A gear motor drives two wheels of a cleaning robot by roller chain, and this part sits on the motor's shaft. Distances run outward from the motor's flange.

- Chain 06B-1: pitch 9.525 mm, roller 6.35 mm, 5.72 mm between inner plates; centre plane at 14.35 mm.
- The driven sprockets have 19 teeth and must turn at 34 rpm when the motor turns at 43 rpm.
- Shaft: 10 mm, ending at 22 mm; flat from 6 mm to the end, 8.5 mm across.
- The motor's plate and screw heads reach out to 5.2 mm.
- Torque: up to 15 N·m, reversing.
- Greased chain in a dusty housing.
- The part must come off the shaft with a hand key.
- Quantity: 3,000 a year.

The ratio gives the teeth: 19 × 34 / 43 = 15. The toothed disc is 5.3 mm thick, to run inside the chain's 5.72 mm.

The teeth follow ISO 606. Their flanks have a radius of 13 mm, the least it allows for 15 teeth, which leaves the tips 1.3 mm wide; a radius of 6.3 mm would leave only 0.5 mm. Each side has a relief that is 1.2 mm deep at the tip, with a radius of 9.5 mm. On square sides, a chain that comes on more than 0.2 mm aside could catch; the reliefs lead it on from up to 1.4 mm aside.

At 3,000 a year, sintering forms the teeth and the flatted bore in one pressing, with no gear cutting or broaching. The shape suits a press: a disc and a 24 mm hub on one axis, with no undercut but the set screw's cross hole, which is drilled and tapped after sintering, before the part is hardened. The teeth's reliefs are turned then too, as punches would press the tips, which thin from 5.3 to 2.8 mm, too dense.

The hub faces the motor. The whole part is 10.8 mm long, from 17 mm back to 6.2 mm, so it clears the screw heads by 1 mm and lies wholly on the shaft's flat. The bore is 10.1 mm and 8.6 mm across its flat, a sliding fit.

The flat carries the torque with about 6,300 N on the 39 mm² of its loaded half, a mean pressure of 160 MPa, so the part is hardened. An M3 set screw through the hub, 8 mm from the outer face, presses on the flat and only keeps the part from wandering.

The model, in build123d:

```python
"""Motor sprocket. z = 0 is its outer face, 17 mm out from the motor's flange, and z points toward the motor."""

import math
from build123d import *

TRAVEL_SHAFT = 10
TRAVEL_FLAT = 8.5
CHAIN_PITCH = 9.525
CHAIN_ROLLER = 6.35
TOOTH_W = 5.3
MOTOR_TEETH = 15
MOTOR_SPROCKET_L = 10.8
MOTOR_SPROCKET_HUB = 24
MOTOR_SET_SCREW = 8
BASE = (Align.CENTER, Align.CENTER, Align.MIN)


def polar(radius, degrees):
    return radius * math.cos(math.radians(degrees)), radius * math.sin(math.radians(degrees))


def pitch_radius(teeth):
    return CHAIN_PITCH / 2 / math.sin(math.pi / teeth)


def sprocket_outline(teeth):
    """Teeth with roller seats and flanks to ISO 606; one seat lies on +x."""
    pitch_r, seat = pitch_radius(teeth), 0.505 * CHAIN_ROLLER + 0.05
    half, flank = math.radians(70 - 45 / teeth), 0.12 * CHAIN_ROLLER * (teeth + 2)
    foot = Vector(pitch_r - seat * math.cos(half), seat * math.sin(half))
    centre = foot + Vector(-math.cos(half), math.sin(half)) * flank
    waist, tip = (centre + Vector(math.cos(half - a), -math.sin(half - a)) * flank for a in (1.5 / flank, 3 / flank))
    with BuildSketch() as outline:
        with BuildLine():
            for k in range(teeth):
                a, b, c = (p.rotate(Axis.Z, 360 * k / teeth) for p in (foot, waist, tip))
                d, e, f = (Vector(p.X, -p.Y).rotate(Axis.Z, 360 * (k + 1) / teeth) for p in (tip, waist, foot))
                ThreePointArc(a, b, c)
                Line(c, d)
                ThreePointArc(d, e, f)
                ThreePointArc(f, polar(pitch_r - seat, 360 * (k + 1) / teeth), foot.rotate(Axis.Z, 360 * (k + 1) / teeth))
        make_face()
    return outline.sketch


def tooth_sides(teeth):
    """Half section of a disc with ISO 606's reliefs: the pitch is their radius, and 0.13 of it their depth at the tips."""
    centre = Vector(pitch_radius(teeth) - 3.05, CHAIN_PITCH - 0.05)  # the arc crosses the tooth's side, and doesn't just touch it
    a, b, c = (centre + Vector(*polar(CHAIN_PITCH, degrees)) for degrees in (-90, -72, -55))
    d, e, f = (Vector(p.X, TOOTH_W - p.Y) for p in (c, b, a))
    with BuildSketch() as section:
        with BuildLine():
            ThreePointArc(a, b, c)
            Line(c, d)
            ThreePointArc(d, e, f)
            Polyline(f, (0, f.Y), (0, a.Y), a)
        make_face()
    return section.sketch


def flatted_bore(d, flat):
    with BuildSketch() as bore:
        Circle(d / 2)
        with Locations((flat, 0)):
            Rectangle(d, d, mode=Mode.SUBTRACT)
    return bore.sketch


def sprocket(teeth, hub_d, length, bore):
    with BuildPart() as wheel:
        with BuildSketch():
            add(sprocket_outline(teeth))
        extrude(amount=TOOTH_W)
        with BuildSketch(Plane.XZ):  # the reliefs, turned after sintering
            add(tooth_sides(teeth))
        revolve(axis=Axis.Z, mode=Mode.INTERSECT)
        Cylinder(hub_d / 2, length, align=BASE)
        with BuildSketch():
            add(bore)
        extrude(amount=length, mode=Mode.SUBTRACT)
    return wheel.part


def motor_sprocket_bore():
    return flatted_bore(TRAVEL_SHAFT + 0.1, TRAVEL_FLAT + 0.1)


with BuildPart() as wheel:
    add(sprocket(MOTOR_TEETH, MOTOR_SPROCKET_HUB, MOTOR_SPROCKET_L, motor_sprocket_bore()))
    with BuildSketch(Plane.YZ):
        with Locations((0, MOTOR_SET_SCREW)):
            Circle(1.5)
    extrude(amount=MOTOR_SPROCKET_HUB / 2, mode=Mode.SUBTRACT)

result = wheel.part
```
